This is the body of an indoor robot, 2,000 a year; origin on the floor under its middle, x forward, y left, z up, in mm. Two gearmotors, 37 across and 44 deep, with 14 mm noses 11 long on 15.1 mm pilots, 6.2 mm wide lugs 13 below the axis and 6 mm shafts reaching 37 outward, seat at y ±51, x -46, z 37 and react 0.3 N m, their 8 mm plugs rising through the top at (0, 0) and their wires held under it by a clip on a 2.5 mm rivet at (24.5, -2); a castor and boards hang on M3 studs at (66, 0), (85.5, ±11.3), (75, ±36), (-19/55, 32) and (-19/51, -36/11). The left side takes, at (x, z), a plug (46, 37), 13.5 × 8.5 switch (64, 23.5), 4.2 mm standoffs (-7/29, 34/49), 5.4 mm clip nut (71.5, 48), M3 screw (3, 27.4) and 16 × 6 plugs passing at (28, 23.5); light cells at (86, ±36, 37) look 40° outward, and the nose meets 100 N.

Motors, boards and switch all want flat faces at right angles, so one 1 mm DC01 sheet is laser-cut and bent twice into a channel, with no press tool. Its deck is 194 × 104 mm. The deck's top lies 21 mm above the motor axis: 18.5 mm motor radius, 1.5 mm bend radius and the sheet.

Between the walls are 102 mm, and two motors take 88. A shaft reaching 37 mm can't be threaded through a closed hole in the 14 mm left, so the 15.5 mm hole for each motor opens downwards through a 6.6 mm slot. The slot can also key the motor.

The wall ends drop 5 mm and then rake back 22 mm, which opens the side cells' view. Spread over only 10 mm of the front edge, 100 N gives 10 MPa.

Cross hairs 0.3 mm deep under the deck mark the studs, leaving its top plain. A 9 mm hole passes the motor plugs, and a 26 × 8 mm window the others. Edges are brushed before bending and powder coating.

The part in FreeCAD (millimetres):

```python
"""Chassis, with its origin on the deck's top, 58 above the floor; the (x, z) places in the left wall count from the floor. Its cut edges are deburred by brush, to 0.2, before it is bent and coated; the clinch holes stay sharp."""

import math
import FreeCAD as App
import Part
from FreeCAD import Vector

CHASSIS_L, CHASSIS_W, CHASSIS_H = 194, 104, 42
SHEET, BEND_R = 1, 1.5
NOSE_DROP, NOSE_RAKE = 5, 22
KNEE_R, HEEL_R = 3, 1
MOTOR_HOLE, MOTOR_HOLE_X, MOTOR_HOLE_DROP = 15.5, 46, 21
SHAFT_SLOT = 6.6  # lets the second gearmotor in past the first, and keys both
CABLE_HOLE = 9  # powder-coated edge, no grommet; the wires in it don't move
RIVET_AT, RIVET_HOLE = (24.5, -2), 2.6
MARK_R, MARK_L, MARK_W, MARK_DEPTH = 4, 2, 0.15, 0.3  # cross hairs engraved round each stud's place under the deck
WINDOW_AT, WINDOW = (28, 23.5), (26, 8)  # (x, z) in the left wall; passes the driver's leads with their plugs on
TYRE_D = 74
AXLE_X, AXLE_Z = -MOTOR_HOLE_X, TYRE_D / 2
DECK_Z = AXLE_Z + MOTOR_HOLE_DROP
CEILING_Z = DECK_Z - SHEET
WALL_Y = CHASSIS_W / 2
CASTOR_X = 79
CASTOR_PCD = 26
STUD_FLANGE_T = 1
PILLAR_WASHER_T = 1
CASTOR_PILLAR_L, BOARD_PILLAR_L = 35, 10
FLOAT_HOLE = 4  # under a screw's collar: 0.5 each way, for a stud that is 0.2 off its mark and leans a degree
PILLAR_Z = CEILING_Z - STUD_FLANGE_T - PILLAR_WASHER_T
CASTOR_Z = PILLAR_Z - CASTOR_PILLAR_L
BOARD_T = 1.6
DRIVER_SIZE, DRIVER_X, DRIVER_TOP = (50, 44), 11, 72.5
DRIVER_HOLES = [(x, y) for x in (-18, 18) for y in (-1.5, -16.5)]
STANDOFF_D, STANDOFF_L = 4.2, 8  # self-clinching, M3
CONTROLLER_AT = (16, -14)
CONTROLLER_HOLES = [(x, y) for x in (-22, 25) for y in (-35, 35)]  # their studs leave the welding gun room at the right wall
SUPPLY_AT = (18, 34)
SUPPLY_HOLES = [(-37, 2), (37, 2)]
SENSOR_SIZE, SENSOR_SETBACK = (21, 88), 6  # one strip with three circuits, behind the nose and inside the raked walls
SENSOR_HOLES = [(-5.5, -36), (-5.5, 36)]
REGULATOR_X = -15
TAB_Y = 3.15
TAB_HOLE_Z = 16
REGULATOR_AT = (REGULATOR_X, SUPPLY_AT[1] - (WALL_Y - SHEET - TAB_Y))
SWITCH_AT = (64, 23.5)
ROCKER_SWITCH_CUT_L = 13.5  # cut-out length
ROCKER_SWITCH_CUT_W = 8.5  # cut-out width
TETHER_CLIP_AT = (81, 48)
P_CLIP_NYLON_HX = 9.5  # from the cable's axis to the screw
CLINCH_HOLE = 5.4


def polar(radius, angle):
    return radius * math.cos(math.radians(angle)), radius * math.sin(math.radians(angle))


CASTOR_HOLES = [polar(CASTOR_PCD / 2, 60 + 120 * k) for k in range(3)]
SENSOR_X = CHASSIS_L / 2 - SENSOR_SETBACK - SENSOR_SIZE[0] / 2


def cross_edges(shape, z):
    """The edges along y at a height, in a shape that is centred on y = 0."""
    return [e for e in shape.Edges if abs(e.CenterOfMass.y) < 1e-4 and abs(e.CenterOfMass.z - z) < 1e-4]


def wall_outline():
    """A side wall with its motor holes, from the deck's top (z = 0) down, as a block across both walls."""
    end, heel = CHASSIS_L / 2, CHASSIS_L / 2 - NOSE_RAKE
    y = -CHASSIS_W
    slot_left, slot_right = AXLE_X - SHAFT_SLOT / 2, AXLE_X + SHAFT_SLOT / 2
    slot_top = -MOTOR_HOLE_DROP - math.sqrt((MOTOR_HOLE / 2) ** 2 - (SHAFT_SLOT / 2) ** 2)
    points = [
        (slot_right, slot_top), (slot_right, -CHASSIS_H), (heel, -CHASSIS_H), (end, -NOSE_DROP), (end, 0),
        (-end, 0), (-end, -NOSE_DROP), (-heel, -CHASSIS_H), (slot_left, -CHASSIS_H), (slot_left, slot_top),
    ]
    points = [Vector(x, y, z) for x, z in points]
    motor_arc = Part.Arc(points[-1], Vector(AXLE_X, y, -MOTOR_HOLE_DROP + MOTOR_HOLE / 2), points[0])
    outline = Part.Wire(Part.makePolygon(points).Edges + [motor_arc.toShape()])
    wall = Part.Face(outline).extrude(Vector(0, 2 * CHASSIS_W, 0))
    wall = wall.makeFillet(KNEE_R, cross_edges(wall, -NOSE_DROP))
    wall = wall.makeFillet(HEEL_R, cross_edges(wall, -CHASSIS_H))
    return wall.cut(Part.makeCylinder(MOTOR_HOLE / 2, 2 * CHASSIS_W, Vector(MOTOR_HOLE_X, y, -MOTOR_HOLE_DROP), Vector(0, 1, 0)))


def left_wall_holes():
    """What only the left wall has."""
    y = WALL_Y - SHEET
    x, z = WINDOW_AT[0], WINDOW_AT[1] - DECK_Z
    r = WINDOW[1] / 2
    half = WINDOW[0] / 2 - r
    a, b = Vector(x - half, y, z - r), Vector(x + half, y, z - r)
    c, d = Vector(x + half, y, z + r), Vector(x - half, y, z + r)
    window = Part.Wire([
        Part.LineSegment(a, b).toShape(),
        Part.Arc(b, Vector(x + half + r, y, z), c).toShape(),
        Part.LineSegment(c, d).toShape(),
        Part.Arc(d, Vector(x - half - r, y, z), a).toShape(),
    ])
    holes = [Part.Face(window).extrude(Vector(0, SHEET, 0))]
    corner = Vector(SWITCH_AT[0] - ROCKER_SWITCH_CUT_L / 2, y, SWITCH_AT[1] - DECK_Z - ROCKER_SWITCH_CUT_W / 2)
    holes.append(Part.makeBox(ROCKER_SWITCH_CUT_L, SHEET, ROCKER_SWITCH_CUT_W, corner))
    for places, diameter in ((DRIVER_POSTS, STANDOFF_D), ([SINK_SCREW], FLOAT_HOLE), ([TETHER_SEAT], CLINCH_HOLE)):
        for place in places:
            holes.append(Part.makeCylinder(diameter / 2, SHEET, Vector(place.Base.x, y, place.Base.z - DECK_Z), Vector(0, 1, 0)))
    return holes


def round_topped(length, width, depth, top, radius):
    """A bar along x with its two long top edges rounded."""
    bar = Part.makeBox(length, width, depth, Vector(-length / 2, -width / 2, top - depth))
    edges = [e for e in bar.Edges if abs(e.CenterOfMass.x) < 1e-4 and abs(e.CenterOfMass.z - top) < 1e-4]
    return bar.makeFillet(radius, edges)


def channel(length, width, depth, thickness, radius):
    """A folded U that hangs from z = 0."""
    outside = round_topped(length, width, depth, 0, radius + thickness)
    inside = round_topped(length, width - 2 * thickness, depth, -thickness, radius)
    return outside.cut(inside)


def at(x=0, y=0, z=0, turn=0):
    return App.Placement(Vector(x, y, z), App.Rotation(Vector(0, 0, 1), turn))


def hanging(x, y, z, turn=0):
    """Upside down under the deck."""
    return at(x, y, z, turn) * App.Placement(Vector(0, 0, 0), App.Rotation(Vector(1, 0, 0), 180))


def on_wall(side, x, z, gap=0):
    return App.Placement(Vector(x, side * (WALL_Y + gap), z), App.Rotation(Vector(-side, 0, 0), Vector(0, 0, 1), Vector(0, side, 0)))


BOARD_Z = PILLAR_Z - BOARD_PILLAR_L
CASTOR = hanging(CASTOR_X, 0, CASTOR_Z)
SUPPLY = hanging(*SUPPLY_AT, BOARD_Z)
CONTROLLER = hanging(*CONTROLLER_AT, BOARD_Z, 90)
SENSOR = hanging(SENSOR_X, 0, BOARD_Z)
DRIVER = on_wall(1, DRIVER_X, DRIVER_TOP - DRIVER_SIZE[1] / 2, gap=STANDOFF_L - SHEET)
REGULATOR = SUPPLY * at(*REGULATOR_AT, BOARD_T, 180)
SINK_SCREW = REGULATOR * at(0, TAB_Y + SHEET, TAB_HOLE_Z)
TETHER_CLIP = on_wall(1, *TETHER_CLIP_AT)
TETHER_SEAT = TETHER_CLIP * at(P_CLIP_NYLON_HX)
CASTOR_POSTS = [CASTOR * at(x, y) for x, y in CASTOR_HOLES]
BOARD_POSTS = [place * at(x, y) for place, holes in ((SUPPLY, SUPPLY_HOLES), (CONTROLLER, CONTROLLER_HOLES), (SENSOR, SENSOR_HOLES)) for x, y in holes]
DRIVER_POSTS = [DRIVER * at(x, y) for x, y in DRIVER_HOLES]
STUDS = [(post.Base.x, post.Base.y) for post in CASTOR_POSTS + BOARD_POSTS]

chassis = channel(CHASSIS_L, CHASSIS_W, CHASSIS_H, SHEET, BEND_R)
chassis = chassis.common(wall_outline())
chassis = chassis.cut([
    Part.makeCylinder(CABLE_HOLE / 2, SHEET, Vector(0, 0, -SHEET)),
    Part.makeCylinder(RIVET_HOLE / 2, SHEET, Vector(*RIVET_AT, -SHEET)),
])
chassis = chassis.cut(left_wall_holes())
mark = Part.makeBox(MARK_L, MARK_W, MARK_DEPTH, Vector(MARK_R - MARK_L / 2, -MARK_W / 2, -SHEET))
marks = [mark.rotated(Vector(0, 0, 0), Vector(0, 0, 1), 90 * k).translated(Vector(x, y, 0)) for x, y in STUDS for k in range(4)]
chassis = chassis.cut(marks)

result = chassis
Part.show(result)
```
